The frame of a covered slide fills the 350 mm between two end plates, which bolt on with M5 at (y, z) = (0, 8) and (±33.5, 11), measured from centre line and underside. With x from the idle end, it seats two 9 mm rails at y = ±28.5, z = 16 (M3 every 20 from x = 28 to 328) and two screw supports with soles at z = 12.5, 42 wide over the first 12 mm and 33 wide over the last 63.5 (the outer 8.5 of it hang clear), held from below at y = ±8.5, x = 6 (M3) and 306.75 (M4); the carriage's arms leave sideways above z = 41.5 and below the roof's edge at 48.5, grooved to 42.5 from y = 32.5 to 36.5, and its screws drop in at y = ±36, x = 149.5, 165.5, 195.5 and 211.5. Chips and splash fly, one rail carries 916 N, a stall pulls the ends with 2.3 kN, users add M5 bolts below and M3 switches alongside anywhere, and 1,000 are made yearly.

Most of what is asked runs the full length, so this is an extrusion in 6063-T6, sawn and then milled where things must line up. The pads under the rails come at z = 17.5 and are cut to 16, in one set-up with the support seats at 12.5, so rails and screw share one reference.

The 2 mm walls rise to z = 40 and turn inward as ledges 8 wide. A lip 1.5 high on each reaches the mouth of the arm's groove, 1 mm below its ceiling, and holds back chips that land on the ledge. Eight 6 mm notches let the carriage's screws through; they are gaps in that barrier. Above the lip the slot stays open for 7 mm, and chips and splash that fly in there reach the rails: where they are thrown at the sides, the machine needs a guard on that side, outside the carriage's arms, which reach 52 mm from the centre line, and lower than their tops at z = 70, where the load sits.

Two T-slots 40 apart take M5 nuts below, and a 3.5 mm groove in each side takes M3 nuts. Two chambers in the floor hide the heads of the support screws, which clamp 3 mm of metal, so the underside stays flat. The plate screws use ports from the die, threaded 14 deep.

The part in build123d (millimetres):

```python
"""Base. The solid's x starts at its idle end; CARRIAGE_X, RAIL_X, RAIL_XS, SHOULDER_X, BEARING_X and NOSE_X count from the idle plate's outer face, 10 mm further out."""

import math
from build123d import *

LENGTH = 370
CARRIAGE_X = 136.5
LEAD_IN = 0.5  # the mouth of each support seat widens by this on either side
PITCH = {3: 0.5, 4: 0.7, 5: 0.8, 6: 1}
CLEAR = {3: 3.4, 4: 4.5, 5: 5.5}
PLATE_T = 10
END_SCREW = 5
PORTS = [(-33.5, 11), (0, 8), (33.5, 11)]  # (y, z) of the screws into the base
BODY_W = 84
BASE_L = LENGTH - 2 * PLATE_T
WALL_Z = 40
WALL_T, FLOOR_Y, FLOOR_Z, PAD_Y, PAD_Z = 2, 14, 13, 22, 17.5  # wall, floor, and the pads under the rails
LEDGE_W = 8  # the built-in baffle: each wall turns inward under the side slot
LEDGE_T, LIP_W, LIP_H = 2, 1.5, 1.5  # its upturned lip holds back what lands on the ledge, not what flies over it
SUPPORT_Z = 12.5
SEAT_R, SEAT_RUN_OUT, SEAT_MOUTH = 4.5, 5, 2
GROOVE_Z, GROOVE_W, GROOVE_LIP = 10.2, 3.5, 1.2
GROOVE_H, GROOVE_DEEP = 5.8, 2.7  # room for ISO 4032 M3 nuts
SLOT_Y = 20  # two T-slots below take drop-in nuts, by which the stage is bolted down
SLOT_W, SLOT_LIP, SLOT_ROOM, SLOT_DEEP, SLOT_BEVEL = 6.2, 1.8, 11, 6.1, 2.5  # slot 6 of 20-series profiles, for M5 nuts
CHAMBER_Y, CHAMBER_W, CHAMBER_LOW, CHAMBER_TOP = 8.5, 8.5, 2.5, 9.5
PORT_THREAD = 14
EDGE_R = 0.4  # least radius of the extrusion dies, save in the side grooves, whose inner corners are drawn sharp
RAIL_Y, RAIL_Z, RAIL_X, RAIL_L = 28.5, 16, 188, 320
RAIL_W = 9
RAIL_PITCH = 20
RAIL_SCREW = 3
RAIL_THREAD = 6
RAIL_PLAY = 0.3  # outside each rail; its inner side lies against a milled shoulder
RAIL_HOLES = RAIL_L // RAIL_PITCH
BLOCK_BX = 16
BLOCK_BY = 15
BLOCK_SPAN = 46
CARRIAGE_L = 108
SADDLE_SINK_D = 6
SHOULDER_X = 292  # the drive end of the ball thread
BEARING_W = 8
SPACER_L = 6
IDLE_BLOCK_T = 12
IDLE_FOOT_W = 42
IDLE_SCREW = 3
BRACKET_W = 33
SHOULDER_T = 5.5
FOOT_SCREW = 4
FOOT_KEY_D = 8
CAP_SPIGOT = 2
CAP_GAP = 0.5  # the cap bears on the outer rings, never on the bracket
BEARING_X = SHOULDER_X + SPACER_L  # the fixed pair begins here
NOSE_X = BEARING_X - CAP_SPIGOT + CAP_GAP
BRACKET_L = LENGTH - PLATE_T - NOSE_X
SEAT_L = BEARING_X + 2 * BEARING_W - NOSE_X
FOOT_X = SEAT_L + SHOULDER_T / 2  # from the bracket's nose
RAIL_XS = [RAIL_X + (k - (RAIL_HOLES - 1) / 2) * RAIL_PITCH for k in range(RAIL_HOLES)]
LEDGE_Y, LIP_Z = BODY_W / 2 - LEDGE_W, WALL_Z + LIP_H
BLOCK_XS = [CARRIAGE_L / 2 + side * BLOCK_SPAN / 2 for side in (-1, 1)]
BLOCK_SCREW_XS = [x + side * BLOCK_BX / 2 for x in BLOCK_XS for side in (-1, 1)]
OUTER_ROW = [(x, side * (RAIL_Y + BLOCK_BY / 2)) for side in (-1, 1) for x in BLOCK_SCREW_XS]
NOTCHES = [(CARRIAGE_X + x - PLATE_T, y) for x, y in OUTER_ROW]  # in the ledges; all eight outer block screws go in with the carriage in one place
RAIL_SEATS = [(-RAIL_Y - RAIL_W / 2 - RAIL_PLAY, -RAIL_Y + RAIL_W / 2), (RAIL_Y - RAIL_W / 2, RAIL_Y + RAIL_W / 2 + RAIL_PLAY)]
SUPPORT_SEATS = [(0, 1, IDLE_BLOCK_T, IDLE_FOOT_W), (BASE_L, -1, BRACKET_L, BRACKET_W)]  # the base's end, the way in from it, the foot's length and width
IDLE_FEET = [(IDLE_BLOCK_T / 2, side * CHAMBER_Y) for side in (-1, 1)]  # screws from below, in the base's places
BRACKET_FEET = [(NOSE_X + FOOT_X - PLATE_T, side * CHAMBER_Y) for side in (-1, 1)]
LOW = (Align.CENTER, Align.CENTER, Align.MIN)
HIGH = (Align.CENTER, Align.CENTER, Align.MAX)


def both_sides(half):
    """A closed outline from its right half."""
    return half + [(-y, z, r) for y, z, r in reversed(half)]


def outline(corners):
    """A sketch through the corners, each rounded by its radius."""
    with BuildSketch() as sketch:
        Polygon(*[c[:2] for c in corners], align=None)
        for radius in sorted({c[2] for c in corners} - {0}):
            spots = [c[:2] for c in corners if c[2] == radius]
            fillet([v for v in sketch.vertices() if any(math.dist((v.X, v.Y), s) < 1e-6 for s in spots)], radius)
    return sketch.sketch


def base_section():
    side, under, e = BODY_W / 2, WALL_Z - LEDGE_T, EDGE_R
    slot = [(SLOT_W / 2, 0), (SLOT_W / 2, SLOT_LIP), (SLOT_ROOM / 2, SLOT_LIP), (SLOT_ROOM / 2, SLOT_DEEP - SLOT_BEVEL), (SLOT_ROOM / 2 - SLOT_BEVEL, SLOT_DEEP)]
    groove = [(0, GROOVE_W / 2, e), (GROOVE_LIP, GROOVE_W / 2, e), (GROOVE_LIP, GROOVE_H / 2, 0), (GROOVE_LIP + GROOVE_DEEP, GROOVE_H / 2, 0)]
    return both_sides([
        *[(SLOT_Y - u, z, e) for u, z in slot], *[(SLOT_Y + u, z, e) for u, z in reversed(slot)],
        (side, 0, e),
        *[(side - u, GROOVE_Z - v, r) for u, v, r in groove], *[(side - u, GROOVE_Z + v, r) for u, v, r in reversed(groove)],
        (side, WALL_Z, e), (LEDGE_Y + LIP_W, WALL_Z, e), (LEDGE_Y + LIP_W, LIP_Z, e), (LEDGE_Y, LIP_Z, e), (LEDGE_Y, under, e),
        (side - WALL_T, under, 1), (side - WALL_T, PAD_Z, 1), (PAD_Y, PAD_Z, 1), (FLOOR_Y, FLOOR_Z, 1),
    ])


def seat_outline(end, way, length, width):
    """A support's seat as (x, y, radius), counterclockwise; it is open at the base's end, where its mouth flares."""
    half = [(0, width / 2 + LEAD_IN, 0), (SEAT_MOUTH, width / 2, 0), (length + SEAT_RUN_OUT, width / 2, SEAT_R)]
    corners = [(x, -y, r) for x, y, r in half] + half[::-1]
    return [(end + way * x, way * y, r) for x, y, r in corners]


def across(x, way=1):
    """A sketch plane at x with y and z as its axes; its normal points along x, or against it."""
    return Plane(origin=(x, 0, 0), x_dir=(0, way, 0), z_dir=(way, 0, 0))


def tap_drill(d):
    return d - PITCH[d]


def drilled_depth(d, thread):
    return thread + 2.5 * PITCH[d]


def tapped_hole(d, thread, drilled=None):
    """A blind thread under z = 0, with the drill's run-on and point below it."""
    core, deep = tap_drill(d) / 2, drilled or drilled_depth(d, thread)
    with BuildPart() as hole:
        with BuildSketch(Plane.XZ):
            Polygon((0, 0), (0, -deep - core * math.tan(math.radians(20))), (core, -deep), (core, -thread), (d / 2, -thread), (d / 2, 0), align=None)
        revolve(axis=Axis.Z)
    return hole.part


def base_profile():
    with BuildSketch() as profile:
        add(outline(base_section()))
        with Locations(*[(side * CHAMBER_Y, (CHAMBER_LOW + CHAMBER_TOP) / 2) for side in (-1, 1)]):
            RectangleRounded(CHAMBER_W, CHAMBER_TOP - CHAMBER_LOW, EDGE_R, mode=Mode.SUBTRACT)
        with Locations(*PORTS):
            Circle(tap_drill(END_SCREW) / 2, mode=Mode.SUBTRACT)
    return profile.sketch


profile, rail_hole = base_profile(), tapped_hole(RAIL_SCREW, RAIL_THREAD)
seats = [outline(seat_outline(*seat)) for seat in SUPPORT_SEATS]
with BuildPart() as base:
    with BuildSketch(Plane.YZ):
        add(profile)
    extrude(amount=BASE_L)
    with BuildSketch(Plane.XY.offset(RAIL_Z)):  # rail seats
        for y0, y1 in RAIL_SEATS:
            with Locations((BASE_L / 2, (y0 + y1) / 2)):
                Rectangle(BASE_L, y1 - y0)
    extrude(amount=PAD_Z - RAIL_Z, mode=Mode.SUBTRACT)
    with BuildSketch(Plane.XY.offset(SUPPORT_Z)):  # their floors and flanks hold the screw's bearings in line with the rails
        add(seats)
    extrude(amount=PAD_Z - SUPPORT_Z, mode=Mode.SUBTRACT)
    with Locations(*[(x - PLATE_T, side * RAIL_Y, RAIL_Z) for x in RAIL_XS for side in (-1, 1)]):
        add(rail_hole, mode=Mode.SUBTRACT)
    for feet, screw in ((IDLE_FEET, IDLE_SCREW), (BRACKET_FEET, FOOT_SCREW)):  # the supports' screws, from below
        with Locations(*feet):
            Cylinder(CLEAR[screw] / 2, FLOOR_Z, align=LOW, mode=Mode.SUBTRACT)
            Cylinder(FOOT_KEY_D / 2, CHAMBER_LOW + EDGE_R, align=LOW, mode=Mode.SUBTRACT)
    with Locations(*[(x, y, LIP_Z) for x, y in NOTCHES]):
        Cylinder(SADDLE_SINK_D / 2, LIP_H + LEDGE_T + 1, align=HIGH, mode=Mode.SUBTRACT)
    with Locations(across(0, -1), across(BASE_L)):  # threads in the ports
        with Locations(*PORTS):
            Cylinder(END_SCREW / 2, PORT_THREAD, align=HIGH, mode=Mode.SUBTRACT)

result = base.part
```
